Standoff for the switchboard of a grinding machine.

- The switchboard is a 4 mm steel plate and weighs about 16 kg with its devices. It hangs on a vertical wall of 2 mm steel sheet, which is painted later, on four of these standoffs.
- The plate is fixed from the front with M6 x 12 screws through 6.6 mm holes. It must come off again for repairs, with no access behind the wall.
- Screws M4 in the plate stick out up to 3 mm behind it. No screw may touch the wall.
- Dry room, slight vibration.
- Four to a machine, 720 a year.

Nobody can hold a nut behind the wall, so the standoff itself carries the thread and is welded to the sheet. S235 welds well to it. The piece is sawn from 16 mm round bar and tapped M6 right through.

The M6 x 12 screw passes the 4 mm plate and enters 8 mm into the thread. With a length of 11.5 mm its tip stays 3.5 mm from the wall, and the M4 tips have 8.5 mm to spare.

Sixteen millimetres outside leaves a 5 mm wall round the thread and a ring-shaped face for the plate. Each boss carries about 40 N, so strength doesn't set the diameter.

CAD program (CadQuery, mm):

```python
"""Plate boss."""

import cadquery as cq

BOSS_D = 16
BOSS_L = 11.5

bore = 6

result = cq.Workplane("XY").circle(BOSS_D / 2).circle(bore / 2).extrude(BOSS_L)
```
